At the front of each rubber track, a pair of idler wheels turns on one hub. This part joins the hub to the bar that tensions the track.

Datum: idler axis; forward and up positive, in mm.

- Hub: steel tube of 70 outside diameter, 62 long, lying across the machine. Welded in.
- Bar: 40 × 40, centred at the axis's height, its flat end 60 behind the datum. Welded on.
- Wheels: one each side, their inner faces 33 from the middle.
- The track's guide lugs pass between the wheels, outside radius 98.
- Load at the axis, when the track pulls hardest in reverse: 12.6 kN backward and 3.5 kN downward.
- Mud and stones packed between the wheels.
- Two a machine, 400 a year.

A flat plate between the wheels, in line with the bar, takes the push straight. I laser-cut it from 20 mm S235. That leaves 23 mm to each wheel for mud to fall through, and 10 mm of bar on either side for the weld.

The foot is the weak section, 36 mm high and 20 mm thick. The 12.6 kN presses it at 17.5 MPa. The 3.5 kN, 60 mm away, bends it at 49 MPa. Together that is 66 MPa, modest enough for a welded joint that is loaded over and over.

The foot is 4 mm lower than the bar, so the weld has a ledge above and below. From there the plate widens to a ring round the hub, with about 15 mm of metal at the front. The 70.3 mm hole lets the hub slide in before welding. Rounded outer corners keep the plate far inside the lugs' path.

The part in build123d (millimetres):

```python
"""Idler eye."""

from math import radians, sin, tan
from build123d import *

CUT = Mode.SUBTRACT


def outline(points, radius=0):
    """A closed outline; a third number rounds that corner."""
    flat = [Vector(p[0], p[1]) for p in points]
    corners = []
    for k, p in enumerate(points):
        r = p[2] if len(p) > 2 else radius
        u, v = (flat[k - 1] - flat[k]).normalized(), (flat[(k + 1) % len(flat)] - flat[k]).normalized()
        half = radians(u.get_angle(v)) / 2
        a, b = flat[k] + u * (r / tan(half)), flat[k] + v * (r / tan(half))
        corners.append((a, flat[k] + (u + v).normalized() * (r / sin(half) - r) if r else None, b))
    return closed(corners)


def closed(corners):
    """A face bounded by arcs (start, middle, end) and the lines between them."""
    edges = []
    for (a, middle, b), (c, _, _) in zip(corners, corners[1:] + corners[:1]):
        if middle is not None:
            edges.append(Edge.make_three_point_arc(a, middle, b))
        if (Vector(b) - Vector(c)).length > 1e-6:
            edges.append(Edge.make_line(b, c))
    face = Face(Wire(edges))
    return face if face.normal_at().Z > 0 else -face


def slab(face, z0, z1, mode=Mode.ADD, on=Plane.XY):
    """Extrudes a sketch between two heights."""
    extrude(on.offset(z0) * face, z1 - z0, dir=on.z_dir, mode=mode)


def rounds(d, z0, z1, at=((0, 0),), mode=Mode.ADD, on=Plane.XY):
    """Round bosses."""
    add([Solid.make_cylinder(d / 2, z1 - z0, Plane(on.from_local_coords((*p, z0)), on.x_dir, on.z_dir)) for p in at], mode=mode)


def holes(d, z0, z1, at=((0, 0),), on=Plane.XY):
    rounds(d, z0, z1, at, CUT, on)


IDLER = (1092, 270)
HUB_D = 70
SLIDE_Y = (625, IDLER[0] - 60)

with BuildPart() as eye:
    slab(outline([(SLIDE_Y[1] - IDLER[0], -18), (-20, -50, 30), (50, -50, 49), (50, 50, 49), (-20, 50, 30), (SLIDE_Y[1] - IDLER[0], 18)]), 0, 20)
    holes(HUB_D + 0.3, 0, 20)

result = eye.part
```
